The left flank of a robot's welded cover, 100 a year. It meets a 2 mm aluminium deck whose ends fold down as stern and nose. X is forward, with the stern's outer face at −452, Y left, Z up from the ground.

- Deck edge: (−452, 112, 427), (90, 112, 474), (476, 204, 417).
- Stern and nose: outer corners at y 235, 412 and 404 mm high.
- Hem at z 303. The track's inner edge runs at y 245.
- Hull brackets at x −335 and −45: two M5 threads each, 46 mm apart, z 320. Their feet are slotted and slide 3 mm each way along the hem. Welding shifts the cover by about a millimetre.
- M16 necks of two antennas at (−420, 162) and (−338, 162), and a lamp at (−254, 165).
- Cable pillars on 4.2 mm screws at (−418, 212), (−267, 212), (−187, 197), (−58, 128).
- An equipment rail inside from x −120 to 290.
- At least 900 mm² of vents.
- Hose spray and knocks.

Stern and nose fix the wall at y 235, 10 mm from the track, so it stands upright. From there two sloping facets rise to the deck's edge, one toward the stern and one toward the nose. Both fold from the wall in one sheet, so within this piece only the seam between them needs welding. A small relief where the two bends meet lets them form, and is closed by the weld.

I use 2 mm 5052-H32, laser cut and bent to a 2.5 mm inside radius. It folds and welds well and matches the deck.

The M5 bracket screws pass through upright slots, 6.6 mm wide and 7.5 mm high. Along the hem the brackets slide to take up the welding shift, but in height only the holes can. Round ones of 6.6 mm would leave 0.8 mm each way, 0.2 mm short of a millimetre; the slots leave 1.25 mm up and down. A 28 x 5 mm slot lies between each pair. Thirteen slots of 17 x 5 mm give 1,035 mm² of vent, behind the rail's end. The antennas and lamp get 16.5 mm holes, square to their facet, and the pillars 4.5 mm holes.

The part in FreeCAD (millimetres):

```python
"""Left cover side."""

import FreeCAD as App
import Part
from FreeCAD import Vector
from math import acos, degrees, radians, sqrt, tan

LEFT, UP, DOWN = Vector(0, 1, 0), Vector(0, 0, 1), Vector(0, 0, -1)
FORE, AFT = Vector(1, 0, 0), Vector(-1, 0, 0)
CLEAR = {3: 3.4, 4: 4.5, 5: 5.5, 6: 6.6, 8: 9, 10: 11}  # ISO 273 medium
HULL_TOP = 296
ROOF_T = 4
ROOF_TOP = HULL_TOP + ROOF_T
COVER_T, COVER_BEND = 2, 2.5
COVER_REAR, COVER_FRONT, COVER_Y, COVER_HEM = -452, 476, 235, 303
DECK_Y, DECK_REAR_Z, DECK_RISE, DECK_FALL, RIDGE_X = 112, 427, 5, 8.5, 90
EAVE_REAR_Z, EAVE_PEAK_X, EAVE_FRONT_Z = 412, -160, 404
BRACKET_RISE = 20
BRACKETS_X = (-335, -45)  # a straight driver reaches both from the side, past the track
BRACKET_SCREWS, HEM_SLOT = 46, (28, 5)
SCREW_SLOT = (7.5, CLEAR[6])  # upright, for M5: it takes up the welding shift in height
VENT_X, VENT_Z, VENT_ROWS, VENT_STEP = -168, 340, 9, 8


def spot(origin, z_dir=UP):
    """A place, as its origin and the unit vector along z_dir."""
    return Vector(origin), Vector(z_dir).normalize()


def through(a, b, c):
    """The plane through three points that run anticlockwise, seen from outside."""
    return spot(a, (b - a).cross(c - a))


def risen(x):
    return (x - COVER_REAR) * tan(radians(DECK_RISE))


RIDGE = Vector(RIDGE_X, DECK_Y, DECK_REAR_Z + risen(RIDGE_X))
EAVE_PEAK = Vector(EAVE_PEAK_X, COVER_Y, EAVE_REAR_Z + risen(EAVE_PEAK_X))
COVER = {
    "deck": spot(RIDGE, Vector(-tan(radians(DECK_RISE)), 0, 1)),
    "foredeck": spot(RIDGE, Vector(tan(radians(DECK_FALL)), 0, 1)),
    "shoulder": through(Vector(COVER_REAR, COVER_Y, EAVE_REAR_Z), RIDGE, EAVE_PEAK),
    "cheek": through(EAVE_PEAK, RIDGE, Vector(COVER_FRONT, COVER_Y, EAVE_FRONT_Z)),
    "wall": spot(Vector(0, COVER_Y, 0), LEFT),
    "stern": spot(Vector(COVER_REAR, 0, 0), AFT),
    "nose": spot(Vector(COVER_FRONT, 0, 0), FORE),
    "open": spot(Vector(0, 0, COVER_HEM), DOWN),
}


def facet(shell, name, folds=()):
    """The corners of the flat part of one outer face: it ends where a bend starts, or at a welded seam."""
    (origin, normal), order = shell[name], list(shell)
    plane = App.Placement(origin, App.Rotation(UP, normal))
    rim = [plane.multVec(Vector(2000 * u, 2000 * v, 0)) for u, v in ((-1, -1), (1, -1), (1, 1), (-1, 1))]
    for other, (limit, limit_dir) in shell.items():
        if other == name:
            continue
        facing = normal.dot(limit_dir)
        if (name, other) in folds or (other, name) in folds:
            back = (COVER_BEND + COVER_T) * (1 - facing)
        elif facing > 0.3:  # butt seam
            back = COVER_T * (1 - facing) + 0.1 * sqrt(1 - facing ** 2)
        else:  # lapped corner
            back = COVER_T * (max(0, -facing) + (order.index(other) < order.index(name)))
        depths = [(limit - p).dot(limit_dir) - back for p in rim]
        kept = []
        for k, (p, depth) in enumerate(zip(rim, depths)):
            if depth * depths[k - 1] < 0:
                kept.append(p + (rim[k - 1] - p) * (depth / (depth - depths[k - 1])))
            if depth >= 0:
                kept.append(p)
        rim = kept
    return rim


def polygon_face(points):
    return Part.Face(Part.makePolygon(points + points[:1]))


def facets(shell, folds):
    """The sheet of each folded facet."""
    return [polygon_face(facet(shell, name, folds)).extrude(shell[name][1] * -COVER_T)
            for name in dict.fromkeys(sum(folds, ()))]


def bends(shell, folds):
    """The round of each fold, as long as both of its facets."""
    rounds = []
    for pair in folds:
        first, second = (shell[name] for name in pair)
        along, facing = first[1].cross(second[1]).normalize(), first[1].dot(second[1])
        back = (COVER_BEND + COVER_T) * (1 - facing)
        edges = [sorted((v for v in facet(shell, name, folds)
                         if abs((other[0] - v).dot(other[1]) - back) < 1e-6), key=along.dot)
                 for name, other in zip(pair, (second, first))]
        span = max(along.dot(e[0]) for e in edges), min(along.dot(e[-1]) for e in edges)
        a, b = (edges[0][0] + along * (s - along.dot(edges[0][0])) for s in span)
        inward = first[1] * -COVER_T
        section = polygon_face([a, b, b + inward, a + inward])
        rounds.append(section.revolve(a + inward - first[1] * COVER_BEND, along, degrees(acos(facing))))
    return rounds


def on_shoulder(x, y):
    """The place, square to the shoulder, where an upright line through x, y meets it."""
    origin, normal = COVER["shoulder"]
    point = Vector(x, y, 0)
    return spot(point + UP * ((origin - point).dot(normal) / normal.z), normal)


ANTENNAS = [on_shoulder(-420, 162), on_shoulder(-338, 162)]
DECK_LAMPS = [on_shoulder(-254, 165)]
TIE_MOUNTS = [on_shoulder(-418, 212), on_shoulder(-267, 212), on_shoulder(-187, 197), on_shoulder(-58, 128)]


def slot(x, z, length, width, upright=False):
    """A cutter for a slot through the wall, centred on x, z."""
    r, h = width / 2, (length - width) / 2
    outline = [
        Part.LineSegment(Vector(-h, 0, -r), Vector(h, 0, -r)),
        Part.Arc(Vector(h, 0, -r), Vector(h + r, 0, 0), Vector(h, 0, r)),
        Part.LineSegment(Vector(h, 0, r), Vector(-h, 0, r)),
        Part.Arc(Vector(-h, 0, r), Vector(-h - r, 0, 0), Vector(-h, 0, -r)),
    ]
    cutter = Part.Face(Part.Wire([e.toShape() for e in outline])).extrude(Vector(0, -COVER_T, 0))
    if upright:
        cutter.rotate(Vector(0, 0, 0), Vector(0, 1, 0), 90)
    cutter.translate(Vector(x, COVER_Y, z))
    return cutter


def hem_cutout(x, z):
    """A slot between two screws."""
    return [slot(x, z, *HEM_SLOT)] + [
        slot(x + dx, z, *SCREW_SLOT, upright=True) for dx in (-BRACKET_SCREWS / 2, BRACKET_SCREWS / 2)]


folds = (("wall", "shoulder"), ("wall", "cheek"))
vents = [(VENT_X + 11 * column, VENT_Z + VENT_STEP * row) for row in range(VENT_ROWS) for column in ((-1, 1) if row % 2 else (0,))]

sheets = facets(COVER, folds) + bends(COVER, folds)
wall = sheets[0].multiFuse(sheets[1:]).removeSplitter()

# bend relief; the welder fills it
cuts = [Part.makeBox(4, 16, 12, EAVE_PEAK + Vector(7 - 2, -8, -6))]
cuts += [slot(x, z, 17, 5) for x, z in vents]
for x in BRACKETS_X:
    cuts += hem_cutout(x, ROOF_TOP + BRACKET_RISE)
for places, d in ((ANTENNAS + DECK_LAMPS, 16.5), (TIE_MOUNTS, CLEAR[4])):
    cuts += [Part.makeCylinder(d / 2, COVER_T, point, normal * -1) for point, normal in places]

result = wall.cut(cuts).removeSplitter()
Part.show(result)
```
